A short linear axis needs a lid that keeps hands and falling dirt off its screw and guides. Dry, guarded cell, 500 a year. Sizes in mm: x along the travel, y from the centre, z up from the body's underside.
- It lies between end plates at x 9 and 322.
- It rests on two blocks, 60 wide, tops at z 71, x 9–36 and 253–266. Each has M5 threads at y ±13, at x 18 and 256.
- The carriage passes underneath: z 68 within y ±33, z 54 from y ±40 outward. Its wings rise beyond y ±60, through open slots above the body's side walls, which end at z 41 or lower.
- A tool plate on the wings passes over at z 80; screw heads must clear it too.
- A coupling at x 278–312 must be seen and reached with a key. A clear pane, 48 × 56 × 3, closes that opening, centred at x 290.5, with M3 screws on 38 × 46.

The section is the same from end to end, so I extrude it in 6063-T6, mill the ends and openings, and anodise it. It is 312.6 mm long, which leaves 0.2 mm at each end.

The middle is a flat crown, 64 mm wide and 5 mm thick, with its top at z 76. M5 button heads on it reach z 78.75, under the tool plate. The shoulders slope down at about half that thickness to a skirt that ends at z 60, 6 mm above the carriage and 5 mm inside its wings.

The cover keeps hands off from above only. Under each skirt the wings' slot stays open, at least 19 mm high, and fingers can reach the guides and the moving carriage through it. A deeper skirt doesn't cure this: the carriage passes there with its top at z 54, so even a skirt down to z 55 leaves 14 mm above the walls, and a finger still goes in. So the axis may run only behind the cell's guard, and the drive must be off whenever someone can reach in.

No fixed lid can both keep hands off and leave the wings their open slots, so this need is missed at the sides. I put the choice to the lead engineer: accept a cover that protects from above only, or add bellows that close the slots between the carriage and the end plates. The cell's guard is needed either way, because the wings and the tool plate move outside the cover.

Two ribs under the crown straddle the blocks with 0.4 mm on each side, so the cover finds its place before the screws go in.

The window is 43 × 32 mm. Round it a recess 1 mm deep locates the pane, whose top then stands at z 78. The crown still has 4 mm below the recess, enough for M3 threads without inserts.

The model, in build123d:

```python
"""Cover."""

import math
from functools import cache
from build123d import *

CLEAR = {3: 3.4, 4: 4.5, 5: 5.5, 6: 6.6}
MOUTH = 0.3  # lead-in of tapped and reamed holes
END_T = 9
BASE_L = 313
BASE_X0 = END_T
TOP_Z = 76
COVER_W, CROWN_W, CROWN_T = 110, 64, 5
CROWN_STEP_W, CROWN_STEP_H = 1, 1.4
EAVE_Z, EAVE_R, SKIRT_H, COVER_T = 67, 3, 7, 2.5
COVER_RIB_W, COVER_RIB_H, COVER_RIB_PLAY = 2.5, 1.5, 0.4  # ribs that straddle the bearing blocks
COVER_PLAY = 0.2  # at each end
COVER_SCREW_XS = (18, 256)
COVER_SCREW_Y = 13
WINDOW_X, WINDOW_L, WINDOW_W, WINDOW_R = 290.5, 43, 32, 6.5
PANE_L = 48
PANE_W = 56
PANE_R = 4
PANE_SUNK = 1
PANE_PLAY = 0.2
PANE_HOLES_L, PANE_HOLES_W = 38, 46
PANE_HOLES = [(i * PANE_HOLES_L / 2, j * PANE_HOLES_W / 2) for i in (-1, 1) for j in (-1, 1)]
PILLAR_W, PILLAR_Z = 60, TOP_Z - CROWN_T


def turned(*outline):
    """A solid of revolution about z, from its (radius, z) outline."""
    with BuildPart() as solid:
        with BuildSketch(Plane.XZ):
            Polygon(*outline, align=None)
        revolve(axis=Axis.Z)
    return solid.part


def both_sides(half):
    """A whole outline from its half at +y."""
    return [*half, *[(-y, z) for y, z in reversed(half)]]


@cache
def through_hole(d, depth, mouth=MOUTH):
    return turned((0, 0), (d / 2 + mouth, 0), (d / 2, -mouth), (d / 2, -depth), (0, -depth))


def on_top(z, points, way=(0, 0, 0)):
    return [Location((x, y, z), way) for x, y in points]


def cover_outline():
    crown, eave, rib = CROWN_W / 2, COVER_W / 2, PILLAR_W / 2 + COVER_RIB_PLAY
    return both_sides([
        (rib, PILLAR_Z), (rib, PILLAR_Z - COVER_RIB_H), (rib + COVER_RIB_W, PILLAR_Z - COVER_RIB_H), (rib + COVER_RIB_W, TOP_Z - CROWN_STEP_H - COVER_T),
        (eave - COVER_T, EAVE_Z - 0.7 * COVER_T), (eave - COVER_T, EAVE_Z - SKIRT_H), (eave, EAVE_Z - SKIRT_H), (eave, EAVE_Z),
        (crown + CROWN_STEP_W, TOP_Z - CROWN_STEP_H), (crown, TOP_Z)])


with BuildPart() as cover:
    with BuildSketch(Plane.YZ.offset(BASE_X0 + COVER_PLAY)) as section:
        Polygon(*cover_outline(), align=None)
        fillet([v for v in section.vertices() if math.isclose(v.Y, EAVE_Z)], EAVE_R)
    extrude(amount=BASE_L - 2 * COVER_PLAY)
    with BuildSketch(Plane.XY.offset(TOP_Z)):
        with Locations((WINDOW_X, 0)):
            RectangleRounded(PANE_L + 2 * PANE_PLAY, PANE_W + 2 * PANE_PLAY, PANE_R + PANE_PLAY)
    extrude(amount=-PANE_SUNK, mode=Mode.SUBTRACT)
    with BuildSketch(Plane.XY.offset(TOP_Z)):
        with Locations((WINDOW_X, 0)):
            RectangleRounded(WINDOW_L, WINDOW_W, WINDOW_R)
    extrude(amount=-CROWN_T, mode=Mode.SUBTRACT)
    with Locations(*on_top(TOP_Z - PANE_SUNK, [(WINDOW_X + x, y) for x, y in PANE_HOLES])):
        add(through_hole(3, CROWN_T), mode=Mode.SUBTRACT)
    with Locations(*[(x, y, TOP_Z) for x in COVER_SCREW_XS for y in (-COVER_SCREW_Y, COVER_SCREW_Y)]):
        Hole(CLEAR[5] / 2)

result = cover.part
```
